Design the end cover of a robot's radio case, on which the two radios are mounted so that they slide out with it. The case's end is 84 × 165 mm; from the middle of its lower edge, it has M4 threads at x = ±35, y = 7 and 158, with rings that hold the cover 2 mm off on a foam gasket. Each radio weighs 0.15 kg, reaches 100 mm inward and has M4 threads at x = ±22, at y = 58 for one and 92 for the other. Outside hangs a 0.18 kg water trap with two M4 holes at x = −25, y = 114 and 138. The lower edge may be 200 mm under water, and ten covers are needed a year.

Both radios and the trap hang from this plate, so it has to be stiff and still seal. A flat piece of 5052, 4 mm thick, does both, and it matches the case's 84 × 165 mm outline.

Eight plain holes of 4.5 mm take the four corner screws and the four radio screws, each with a bonded seal under its head. The trap's two holes are tapped M4 instead. Screws come through from inside, with bonded seals under their heads too, and stand out as studs, so the trap can be changed without opening the case. The 4 mm thickness gives them over five turns of thread.

Water pressure is slight: 2 kPa on the whole plate is 28 N. The weak spot is the long side, where the corner screws are 151 mm apart and only the plate's stiffness presses the foam. That needs a dip test.

The outline and plain holes are laser cut; the two threads are made in a jig.

The model, in OpenSCAD:

```openscad
// Radio cap.

$fn = 96;

RADIO_W = 84;
RADIO_H = 165;
RADIO_CAP_T = 4;
RADIO_SCREWS = [for (i = [-1, 1], y = [7, RADIO_H - 7]) [35 * i, y]];
RADIOS = [58, 92];
TRAP_SCREWS = [[-25, 114], [-25, 138]];
RADIO_SEATS = [for (y = RADIOS, i = [-1, 1]) [22 * i, y]];

corner = 2;
screw_clearance = 4.5;
trap_thread = 4;
eps = 0.01;

// A rounded rectangle, centred on the origin.
module rounded_rectangle(length, width, corner) {
    offset(r = corner)
        square([length - 2 * corner, width - 2 * corner], center = true);
}

module holes(d, spots) {
    for (p = spots)
        translate(p)
            circle(d = d);
}

module radio_cap_flat() {
    difference() {
        translate([0, RADIO_H / 2])
            rounded_rectangle(RADIO_W, RADIO_H, corner);
        holes(screw_clearance, concat(RADIO_SCREWS, RADIO_SEATS));
    }
}

difference() {
    linear_extrude(height = RADIO_CAP_T)
        radio_cap_flat();

    // M4 tapped holes, right through
    translate([0, 0, -eps])
        linear_extrude(height = RADIO_CAP_T + 2 * eps)
            holes(trap_thread, TRAP_SCREWS);
}
```
